Ball valve housing for air, water and oil: 20 bar, 30 on test, -20 to +80 °C. Datum: ball centre; pipe Y, stem Z, angles from +X.
- Ball 13.5 mm; seat 12.06 mm, back at Y -7; passage 8 mm.
- Screwed end: M16 x 1 from Y 4.4, shoulder at Y 13, 13.5 x 1.5 O-ring on a 14 mm neck, Y 9.85 to 12.
- Stem 6.14 mm, from inside; collar 8 mm, top at Z 7.55; 4.5 x 1 O-ring on 4.6 mm, Z 9.1 to 10.4.
- Handle: underside Z 11.85; lug radius 4 to 6.1, its inner corners rounded to 0.8 mm, bottom Z 9.8, at 210 to 270° when open. Stop it after 90° clockwise, against 1.5 Nm.
- Port at -Y: 10 mm tube, 9.5 x 2 O-ring, cartridge 15.74 mm across, 8.1 mm long to a 45° shoulder down to 14.3 mm, pushed out by 420 N.

100,000 a year.

A side boss on a pressure-tight tube, in this number, calls for hot forged brass CW617N, then turning and milling. With one hexagon corner up, the dies part through boss and corners, and the sloping flats draw freely.

The hexagon is 18 mm over the 14.9 mm chamber and 19 mm over the thread. That leaves 1.5 mm of wall, which sees 16 MPa at 30 bar. The joint O-ring runs in a 16.4 mm gland, squeezed by a fifth, behind a tapered mouth.

The stem's collar bears on a face at Z 7.6, and its O-ring seals in a 6.2 mm hole. Outside a 7.8 mm wall round that hole, the boss is cut down to Z 9.6 between 120 and 270°. The two shoulders left standing stop the lug.

At the port, a 15.8 mm bore takes the cartridge. The rim is rolled in to 14.6 mm over its shoulder, which needs no thread or extra ring.

CAD program (CadQuery, mm):

```python
"""Body."""

from math import cos, hypot, radians, sin, sqrt

import cadquery as cq

FINE_BREAK = 0.2
BORE = 8
SEAT_BACK = 7
POCKET_D, POCKET_Y = 12, 4.4  # the seats' pockets
BARREL_D, BARREL_Y = 17.9, -24.5
HEX_AF, HEX_Y, HEX_CHAMFER, HEX_R = 18, -6.6, 0.4, 2
STEP_Y, STEP_L, BIG_HEX_AF = 3.4, 0.8, 19
COLLAR_D, COLLAR_Y, COLLAR_RAMP, COLLAR_CHAMFER, JOINT_Y = 21.4, 10.5, 1.4, 0.9, 13
BOSS_D, BOSS_Z, BOSS_BLEND, LEDGE_Z = 12.2, 11.6, 0.6, 9.6
CHAMBER_D = 14.9  # also the thread's core
THREAD_D = 16
THREAD_Y = 4.5
GLAND_D = 16.4
GLAND_LEAD = (0.4, 1)
NECK_L = 2.15
STEM_HOLE, STEM_LEAD, RECESS_D, RECESS_Z = 6.2, 0.35, 8.3, 7.6
BEARING_D, LEDGE_R = 7.8, 0.8  # the wall that the ledge leaves round the stem, and its corners
GUIDE_D = 10.2
STOP_DEPTH = 14.7
PORT_D, PORT_DEPTH, SEAL_D, SEAL_DEPTH = 15.8, 9, 13.2, 11.6
LIP_D, LIP_CHAMFER, LIP_R = 14.6, (0.8, 1.2), 1  # the barrel's rim is rolled in over the sleeve's shoulder
SLEEVE_D = 14.3
SHOULDER_DEPTH = 0.2
TRAVEL = 90
OPEN_STOP = 270
LUG_ANGLE = 60
LUG_START = OPEN_STOP - LUG_ANGLE
SHUT_STOP = LUG_START - TRAVEL
NECK_Y = JOINT_Y - GLAND_LEAD[1] - NECK_L  # the joint O-ring lies wholly behind the gland's lead-in


def shoulder(d):
    """The point at diameter d of the sleeve's 45 degree shoulder, as (radius, depth)."""
    return d / 2, SHOULDER_DEPTH + (d - SLEEVE_D) / 2


def port_outline(mouth, inward, lip=((LIP_D / 2, 0), shoulder(LIP_D), shoulder(PORT_D))):
    """The stepped bore of a port, from the lip at its mouth to the tube stop, with lead-ins for O-ring and tube."""
    steps, depth = [*lip, (PORT_D / 2, PORT_DEPTH)], PORT_DEPTH
    for d, floor in ((SEAL_D, SEAL_DEPTH), (GUIDE_D, STOP_DEPTH)):
        steps += [(d / 2 + FINE_BREAK, depth), (d / 2, depth + 2 * FINE_BREAK), (d / 2, floor)]
        depth = floor
    return [(r, mouth + inward * depth) for r, depth in (*steps, (BORE / 2, STOP_DEPTH))]


def barrel_end(mouth, inward, size=LIP_CHAMFER):
    """The chamfer outside a port's mouth."""
    return [(BARREL_D / 2 - size[0], mouth), (BARREL_D / 2, mouth + inward * size[1])]


BARREL = [(BARREL_D / 2, HEX_Y), (HEX_AF / sqrt(3), HEX_Y + HEX_CHAMFER), (BOSS_Z, HEX_Y + HEX_CHAMFER)]
GLAND = [(GLAND_D / 2 + GLAND_LEAD[0], JOINT_Y), (GLAND_D / 2, JOINT_Y - GLAND_LEAD[1]), (GLAND_D / 2, NECK_Y), (THREAD_D / 2, NECK_Y)]
POCKET = [(POCKET_D / 2 + FINE_BREAK, POCKET_Y), (POCKET_D / 2, POCKET_Y + 2 * FINE_BREAK), (POCKET_D / 2, SEAT_BACK), (BORE / 2, SEAT_BACK)]
CHAMBER = [(r, -y) for r, y in ((CHAMBER_D / 2, POCKET_Y), *POCKET)]


def turned(outline, plane="XY"):
    """Revolves an outline about the upright axis of its plane: Y on XY, Z on XZ."""
    return cq.Workplane(plane).polyline(outline).close().revolve(360, (0, 0, 0), (0, 1, 0))


def sector(radius, start, end, z, height, hole):
    """A slice of a ring about the stem between two angles, from height z up; its inner corners are round."""
    def at(r, angle):
        return r * cos(radians(angle)), r * sin(radians(angle))

    middle = (start + end) / 2
    return (
        cq.Workplane("XY", origin=(0, 0, z))
        .moveTo(*at(hole / 2, start))
        .lineTo(*at(radius, start))
        .threePointArc(at(radius, middle), at(radius, end))
        .lineTo(*at(hole / 2, end))
        .threePointArc(at(hole / 2, middle), at(hole / 2, start))
        .close()
        .extrude(height)
        .edges("|Z")
        .filter(lambda e: hypot(e.Center().x, e.Center().y) < (radius + hole / 2) / 2)
        .fillet(LEDGE_R)
    )


def hexagon(flats):
    """The body's section, one corner up."""
    return cq.Sketch().regularPolygon(flats / sqrt(3), 6).vertices().fillet(HEX_R).reset()


def hex_plane(y):
    """A workplane across the body at y, upright and facing the joint."""
    return cq.Workplane(cq.Plane(origin=(0, y, 0), xDir=(-1, 0, 0), normal=(0, 1, 0)))


def make_body_middle(back=JOINT_Y, top=BOSS_Z):
    """The forged middle of the body: two hexagons, the collar and the stem boss."""
    small, big = hexagon(HEX_AF), hexagon(BIG_HEX_AF)
    step = hex_plane(STEP_Y).placeSketch(small, big.moved(cq.Location((0, 0, STEP_L)))).loft(ruled=True)
    collar = turned([(0, COLLAR_Y - COLLAR_RAMP), (BIG_HEX_AF / 2 - 0.1, COLLAR_Y - COLLAR_RAMP),
                     (COLLAR_D / 2, COLLAR_Y), (COLLAR_D / 2, back), (0, back)])
    reach = BOSS_D / 2 + 0.1
    return (
        hex_plane(STEP_Y).placeSketch(small).extrude(HEX_Y - BOSS_BLEND - STEP_Y)
        .union(step)
        .union(hex_plane(STEP_Y + STEP_L).placeSketch(big).extrude(COLLAR_Y - STEP_Y - STEP_L))
        .union(collar)
        .union(cq.Workplane("XY").circle(BOSS_D / 2).extrude(top))
        # The foot of the boss
        .edges(cq.selectors.BoxSelector((-reach, -reach, 0), (reach, reach, top - 0.3), boundingbox=True))
        .fillet(BOSS_BLEND)
    )


body = make_body_middle().faces(">Y").edges().chamfer(COLLAR_CHAMFER)

# Barrel, and the shoulder that is turned with it
body = body.union(turned([(0, BARREL_Y), *barrel_end(BARREL_Y, 1), BARREL[0], (0, HEX_Y)]))
body = body.cut(turned([*BARREL, (BOSS_Z, BARREL_Y), (BARREL_D / 2, BARREL_Y)]))

# O-ring gland, thread, ball chamber, seat pocket and port
body = body.cut(turned([(0, JOINT_Y), *GLAND, (THREAD_D / 2, THREAD_Y), (CHAMBER_D / 2, THREAD_Y), *CHAMBER,
                        *port_outline(BARREL_Y, 1)[::-1], (0, BARREL_Y)]))
body = body.faces("<Y").edges(cq.selectors.RadiusNthSelector(-1)).fillet(LIP_R)

# Stem hole, with the recess in which the stem's collar bears
body = body.cut(turned([(0, 0), (RECESS_D / 2, 0), (RECESS_D / 2, RECESS_Z), (STEM_HOLE / 2 + STEM_LEAD, RECESS_Z),
                        (STEM_HOLE / 2, RECESS_Z + STEM_LEAD * sqrt(3)), (STEM_HOLE / 2, BOSS_Z), (0, BOSS_Z)], "XZ"))

# Outside the stem's bearing, the rim is cut down between two shoulders, which stop the lever's lug
body = body.cut(sector(BOSS_D / 2 + 2, SHUT_STOP, OPEN_STOP, LEDGE_Z, BOSS_Z, BEARING_D))

result = body
```
